To protect the monitoring board in a laser welding head, 120 of these a year close a bay on the head's front, in spatter, fume and splashes. The bay's opening is 72 by 122 mm in a flat face 92 mm wide and 150 mm high, whose long edges fall away in 9 mm chamfers, and a 1 mm EPDM rubber gasket on that face is to be squeezed evenly to 0.8 mm. Six M4 threads, 9 mm deep, lie 41 mm to each side of the face's middle, at mid-height and 68 mm above and below it; the board stays well below the face, and the robot carries the head, so weight counts.

Nothing in the bay reaches the lid, so it can be a flat plate. I laser-cut it from 2 mm 5052 sheet, then tumble it to take off the sharp edges, and paint it.

It fills the flat face, 92 by 150 mm, and stops where the chamfers begin, so no edge stands out to catch a hose. The corners have 3 mm radii.

Of the eight plain 4.5 mm holes, six match the threads, and one more lies in the middle of each end, 68 mm above and below the face's middle. The screws along each side are 68 mm apart, but with six screws those across each end would be 82 mm apart, and the lid would be too limp to squeeze the gasket evenly. Squeezed by a fifth, solid rubber pushes back with at least 0.6 N/mm², or 8.4 N/mm along the 14 mm wide ends. That load would bow the lid's end by 2.6 mm, and the squeeze is only 0.2 mm, so the gasket would lie loose midway and splashes could get in. I therefore ask the gasket's designer for soft closed-cell EPDM sponge, also 1 mm thick, which takes about 0.05 N/mm² at that squeeze, a twelfth of the load. Between the corner screws alone the end would still bow by 2.6 / 12 = 0.22 mm. The middle screw halves the span and leaves a sixteenth of that, under 0.02 mm. I ask the head's designer for the two M4 threads that it needs, 9 mm deep like the others, and the gasket's designer for holes to match. The sponge pushes back with only about 30 N a screw, so a tightened screw would crush it. Round each screw, a stainless steel ring 0.8 mm thick, 4.3 mm inside and 6 mm outside, therefore sits in the gasket, whose holes I ask to be 6 mm wide, and stops the lid at the right squeeze. The screws are tightened to only 1 N m. They then pull with about 1250 N each and press the lid on its rings with 100 N/mm², about half of what 5052-H32 sheet bears. Along the sides, where the sponge pushes with 0.5 N/mm between screws 68 mm apart, the bow stays under 0.07 mm, without ribs or a folded rim. Button-head M4 x 10 screws go through lid and squeezed gasket and leave 7.2 mm in the thread, short of its 9 mm depth.

CAD program (FreeCAD, mm):

```python
"""Head lid, drawn lying flat: x runs across the head's face, y up it and z out of it, from the middle of the lid's inner side."""

import FreeCAD as App
import Part
from FreeCAD import Vector

SHEET_CORNER = 3
CLEARANCE = {3: 3.4, 4: 4.5, 5: 5.5, 6: 6.6, 8: 9, 10: 11, 12: 13.5, 16: 18}

BODY_W = 110
BODY_Z = (-350, -200)
BODY_CORNER = 9
HEAD_LID_T, HEAD_LID_SIZE = 2, (BODY_W - 2 * BODY_CORNER, BODY_Z[1] - BODY_Z[0])
HEAD_LID_POINTS = [(y, z) for y in (-41, 41) for z in (-68, 0, 68)] + [(0, -68), (0, 68)]  # the last two keep the ends from bowing

width, height = HEAD_LID_SIZE
lid = Part.makeBox(width, height, HEAD_LID_T, Vector(-width / 2, -height / 2, 0))
corners = [e for e in lid.Edges if abs(e.Vertexes[0].Z - e.Vertexes[1].Z) > HEAD_LID_T / 2]
lid = lid.makeFillet(SHEET_CORNER, corners)

holes = [Part.makeCylinder(CLEARANCE[4] / 2, HEAD_LID_T + 2, Vector(y, z, -1)) for y, z in HEAD_LID_POINTS]
lid = lid.cut(holes)

result = lid
Part.show(result)
```
